- Ties a fast linear slide to its toothed belt.
- The belt is a T5 type: 10 wide, back 1 thick, teeth 1.2 high at 5 pitch. Its back lies on the slide's flat face; its teeth look outward.
- The slide has two M3 threads, 17 apart across the belt and centred on it.
- Pull: 45 N in service and 75 N when the motor stalls, in both directions, with constant reversals.
- At one end of the travel an idler comes close. Its flanges are 35 mm across; its axis is 24.5 along the belt from the threads' line and 16.5 out from the slide's face.
- The belt must come off for replacement.
- 60 a year, indoors.

Friction alone would let the belt creep under constant reversals, so the clamp grips its teeth. It is a small block of 6061, milled from the belt's side: a channel 12 wide and 1 deep for the belt's back, and four grooves 2.7 wide and 1.2 deep for its teeth. At stall each tooth takes 75 / 4 = 19 N, or 0.7 MPa over its root.

The feet on both sides of the channel stand on the slide, so the two M3 screws tighten metal on metal and don't crush the belt.

The idler sets the length. At 20 mm, the clamp's outer corner passes the flange with 1.6 mm to spare. A fifth tooth would need 25 mm, and that corner would lie 17.3 from the idler's axis, inside the 17.5 mm flange. Over the belt the clamp is 3 thick, with 1.8 left behind the grooves.

CAD program (OpenSCAD, mm):

```openscad
// Sort belt clamp. x runs along the belt and z away from the slide; z = 0 is at the roots of the belt's teeth, 1 out from the slide's face.

$fn = 96;

SORT_BELT_T = 1;
SORT_BELT_W = 10;
BELT_CLAMP_T = 3;
SORT_CLAMP_HOLES = 17;

CLEAR = 3.4;  // clearance hole for M3
eps = 0.01;

spacing = SORT_CLAMP_HOLES;
width = SORT_BELT_W;
thick = SORT_BELT_T;
pitch = 5;
teeth = 4;
tooth = [2.7, 1.2];

long = 20;
corner = 2;

// A rectangle with rounded corners, centred on the origin.
module rounded_rectangle(size, r) {
    offset(r = r)
        square([size[0] - 2 * r, size[1] - 2 * r], center = true);
}

// A slot along y with round ends, centred on the origin.
module slot(length, d) {
    hull()
        for (side = [-1, 1])
            translate([0, side * (length - d) / 2])
                circle(d = d);
}

difference() {
    translate([0, 0, -thick])
        linear_extrude(thick + BELT_CLAMP_T)
            rounded_rectangle([long, spacing + 9], corner);

    // The belt's channel
    translate([-long / 2 - eps, -width / 2 - 1, -thick - eps])
        cube([long + 2 * eps, width + 2, thick + eps]);

    // The belt's teeth
    for (i = [0 : teeth - 1])
        translate([(i - (teeth - 1) / 2) * pitch, 0, -eps])
            linear_extrude(tooth[1] + eps)
                slot(width + 1.8, tooth[0]);

    // Screw holes
    for (side = [-1, 1])
        translate([0, side * spacing / 2, -thick - eps])
            cylinder(d = CLEAR, h = thick + BELT_CLAMP_T + 2 * eps);
}
```
